Job: give the return spring of an alignment stage something to push against. The stage has three hand-set axes, and one design should serve all three. That makes 18 a year.

On each axis a plate moves 3 mm either way along a mounting plate of aluminium, 8 or 10 mm thick. The spring presses on the moving plate's edge, square to it. On two axes the part stands on a 10 mm plate, and the spring's axis lies 15 mm above the mounting face. On the third it hangs under the 8 mm plate, and the spring's axis lies 8 mm below the mounting face.

The spring is 12 mm in outside diameter and 37 long when free, with a rate of 8.2 N/mm. With the stage centred it must be 24 long. It must not buckle or jump out.

At the tightest axis another plate passes 24 mm above the mounting face. The part can be screwed only from the far side of the mounting plate. Indoors, hardly any wear.

The spring needs a pocket rather than a peg, because a pocket guides it from outside. It doesn't hold the spring when the stage is taken apart: with the stage centred the spring pushes (37 - 24) x 8.2 = 107 N, and flies out if the plate is simply lifted away. Press it back with a flat strip while the plate comes off or goes in, and wear goggles. I mill a block of 6061-T6, 20 x 40 x 23, which leaves 1 mm under the passing plate. Its top lies 23 - 15 = 8 mm from the spring's axis, so on the third axis the same block hangs by its top.

The pocket is 13 mm across, half a millimetre clear all round, and 14 deep. With the block's face 10 mm from the moving edge, the spring is 24 long as asked. More than half of it is guided. The gap closes to 7 mm at full travel, so nothing touches. A floor of 6 mm takes the thrust.

At 21 mm long the spring pushes (37 - 21) x 8.2 = 131 N. Acting 15 mm up, it pulls about 100 N on each of two M4 screws. Their threads run right through the block, 13 mm either side of the pocket's axis, and leave 4.5 mm of wall.

The model, in FreeCAD:

```python
"""Spring block. Its underside, z = 0, sits on the mounting face; where it hangs, its top does."""

import FreeCAD as App
import Part
from FreeCAD import Vector

UP = Vector(0, 0, 1)
RIGHT = Vector(1, 0, 0)

adjuster_h = 23
adjuster_axis = 15
adjuster_screw = 13
spring_d = 12
spring_l = 24


def holes(points, way, d, depth):
    return [Part.makeCylinder(d / 2, depth, p, way) for p in points]


def adjuster_blank():
    block = Part.makeBox(20, 40, adjuster_h, Vector(-10, -20, 0))
    screws = [Vector(0, -adjuster_screw, 0), Vector(0, adjuster_screw, 0)]
    return block.cut(holes(screws, UP, 4, adjuster_h))


seat = adjuster_blank()
seat = seat.cut(holes([Vector(-10, 0, adjuster_axis)], RIGHT, spring_d + 1, spring_l - 10))

result = seat
Part.show(result)
```
